A linear module's channel is open at the top, and its table rides above on two legs. Close the middle of that opening while the legs pass on either side.

The datum is the floor of two beds, one at each end of the channel, 31 wide and 340 apart. The drive-end bed is free for 13.5 before another lid begins; the tail-end bed is 14 long and ends at the outer face. Each has two M3 threads, 18 apart, 6 from the channel at the drive end and 7 at the tail.

The carriage passes 1.3 below the datum. Above, the table leaves 7.7 of height out to 11 from the centre line, 5.9 out to 13.7, then slopes down to 4.7 at the legs, 16 from the centre. It keeps out dust and dropped screws; nobody should lean on it. 1,000 a year.

This strip has to span 353 mm between screws with a moving carriage 1.3 mm beneath it, so stiffness decides its thickness. At 30 × 5 mm in aluminium it sags about 0.04 mm under its own weight. A 50 N push at mid-span would still bend it some 2 mm, onto the carriage, which the ban on leaning accepts.

The section is constant and needs only holes, so I extrude it in 6063-T6, cut it to 367 mm and drill it. That length gives 13 mm of seat at the drive end, with a 0.5 mm gap to the next lid, and 14 mm at the tail.

At 30 mm wide it leaves 1 mm to each leg. The channel's mouth is 41 mm wide, so a slot of 5.5 mm stays open along each side for the legs. Dust and screws up to about M3 can still fall in there: the strip keeps them out of the middle only. Cover the slots while tools are screwed to the table, and uncover them before it runs. That stops the screws, but not the dust that falls while it runs. A wider strip would meet the legs, and brushes along its edges would have to fold into the 1 mm beside each leg, which I wouldn't count on. So the need is not fully met, and the lead engineer has to choose: accept the open slots, or have the table and channel redrawn with room for a seal. The top slopes down towards its edges, to about 4.2 mm, following the table's underside. Four countersunk M3 screws hold it, with their heads flush.

The part in CadQuery (millimetres):

```python
"""Cover strip. Heights are above the module's feet, so the floor of the beds is at z = 58.8; y runs from the strip's drive end to its tail end."""

import cadquery as cq

BODY_TOP = 63
RIDGE_Z = 64.3
RIDGE_FOOT_W = 32
RIDGE_TOP_W = 27
RIDGE_TOP_R = 3
CLEAR = {2: 2.4, 3: 3.4, 4: 4.5}
SUNK_HEAD = 2.24
BLOCK_L = 70
BASE_L = 340
TIP_R = 0.5
TAIL_T = 14
COVER_W = 30
COVER_T = 5
COVER_TOP = 63.8
COVER_GAP = 0.5
COVER_SCREW_DX = 18
LID_L = 56
COVER_SCREW_END = 7
COVER_Z = COVER_TOP - COVER_T
COVER_START = LID_L + 2 * COVER_GAP
COVER_L = BLOCK_L + BASE_L + TAIL_T - COVER_START


def both_sides(half):
    """A symmetric outline from the corners of its right half."""
    return half + [(-x, z) for x, z in reversed(half)]


RIDGE_SLOPE = (RIDGE_Z - BODY_TOP) / (RIDGE_FOOT_W - RIDGE_TOP_W)
COVER_SECTION = both_sides([
    (COVER_W / 2, COVER_Z),
    (COVER_W / 2, COVER_TOP - (COVER_W - RIDGE_TOP_W) * RIDGE_SLOPE),
    (RIDGE_TOP_W / 2, COVER_TOP),
])

length = COVER_L
end = COVER_SCREW_END

strip = (
    cq.Workplane("XZ")
    .polyline(COVER_SECTION)
    .close()
    .extrude(-length)
    .edges("|Y and (<X or >X)")
    .fillet(TIP_R)
    .edges("|Y and >Z")
    .fillet(RIDGE_TOP_R)
)

strip = (
    strip.copyWorkplane(cq.Workplane("XY", origin=(0, length / 2, COVER_TOP)))
    .rarray(COVER_SCREW_DX, length - 2 * end, 2, 2)
    .cskHole(CLEAR[3], SUNK_HEAD * 3, 90)
)

result = strip
```
